- Fixed stop that catches a robot's arm just after the end of its normal swing, 60° to each side.
- Datum: the arm's axis and the top of its reducer's flange.
- The flange is held by M12 cap screws on a 320 circle. One stands 72° to each side of the arm's middle position; a longer screw can be used there. Its head is 18 across and 12 high.
- The room round these screws reaches from the reducer's body, at a radius of 142, to the wall of the casting, at 177.
- The arm's underside passes 33 above the flange. From it hangs an M16 screw head, 24 across and 16 high, at a radius of 160.
- Contact has to come between 61° and 64°.
- Load: the drive's peak of 3,000 N·m, so 19 kN sideways, seldom.
- The arm swings at up to 60° a second. Its two links of 1,300 carry 120 kg in a straight line.
- Four per robot, 120 a year.

A screw already stands where the stop is needed, so the stop is a sleeve under its head and takes no new hole.

The outer diameter sets the angle. At 30 mm, the sleeve and the 24 mm head meet with their centres 27 apart, which is 9.7° on a radius of 160, so the arm stops at 62.3°. The height of 30 leaves 3 mm under the arm and overlaps the hanging head by 13. The sleeve stands between radii of 145 and 175, so it clears the reducer's body by 3 and the casting by 2.

The screw's head must not stand in the arm's way. It sits in a counterbore 19 wide and 13 deep, and ends 1 mm below the rim. The rim is 5.5 thick there, with the head close behind it.

The blow acts 23.5 mm above the flange: 19 kN gives 450 N·m. A preload of 48 kN on a 14.5 mm radius, inside the foot's chamfer, holds 700, so the sleeve doesn't tip. But it slides: at a friction of 0.15 the preload holds only 7 kN. The other 12 bend the screw past its yield, over the 39 mm between its head and its thread, until the play of up to 1.5 mm is used up. The arm then stops at 62.9°, still in its range, and the screw must be changed after such a hit.

The stop alone doesn't catch a loaded arm at full speed. At 60° a second the 120 kg still move at 1.27 m/s here and bring 96 J. The links, the motor and its gearing bring roughly 180 more. But 19 kN over 1.5 mm takes up only 28, and a drive that still pushes uses up all of that. So the designer of the drive's control is asked for two monitored limits: a speed that falls evenly from 60° a second at 40° of swing to 10° a second at the end of the normal swing, which leaves about 8 J, and an end of travel at 60.5°. Past either, the drive's torque is cut within 20 ms and its brake grips within 100. The fall starts that early because the brake may have to stop the arm alone. At 40° and full speed the arm brings roughly 510 J, and a last push of 20 ms adds 60. The brake's 20 N·m on the motor give 3,000 at the arm through 150:1, and take that up in 11°. With the 6° that pass until it grips, the arm stops at 57°. If the drive pushes fully for those 20 ms at the end of travel, the arm reaches 17° a second and 60.8°, still short of the stop, and brings 22 J, within the 28. Until both limits work, the arm may run at no more than 10° a second and half the drive's torque: its 8 J and a push of 14 then stay within the 28.

It is turned from 42CrMo4 bar, because the contact is only a line.

CAD program (CadQuery, mm):

```python
"""Shoulder stop. The origin is on the axis of its screw, 160 from the arm's axis; z = 0 is the top of the reducer's flange."""

import cadquery as cq

CLEARANCE = {3: 3.4, 4: 4.5, 5: 5.5, 6: 6.6, 8: 9, 10: 11, 12: 13.5, 16: 17.5, 20: 22, 24: 26}
case_m = 12
d, height, well, seat = 30, 30, 19, 17

sleeve = (
    cq.Workplane("XY")
    .circle(d / 2)
    .extrude(height)
    .faces(">Z")
    .workplane()
    .cboreHole(CLEARANCE[case_m], well, height - seat)
)

# the square outer corners chamfered, all but the inner corner at the foot of the well
result = (
    sleeve.edges("%CIRCLE")
    .filter(lambda e: e.radius() < well / 2 - 1 or abs(e.Center().z - seat) > 1)
    .chamfer(0.5)
)
```
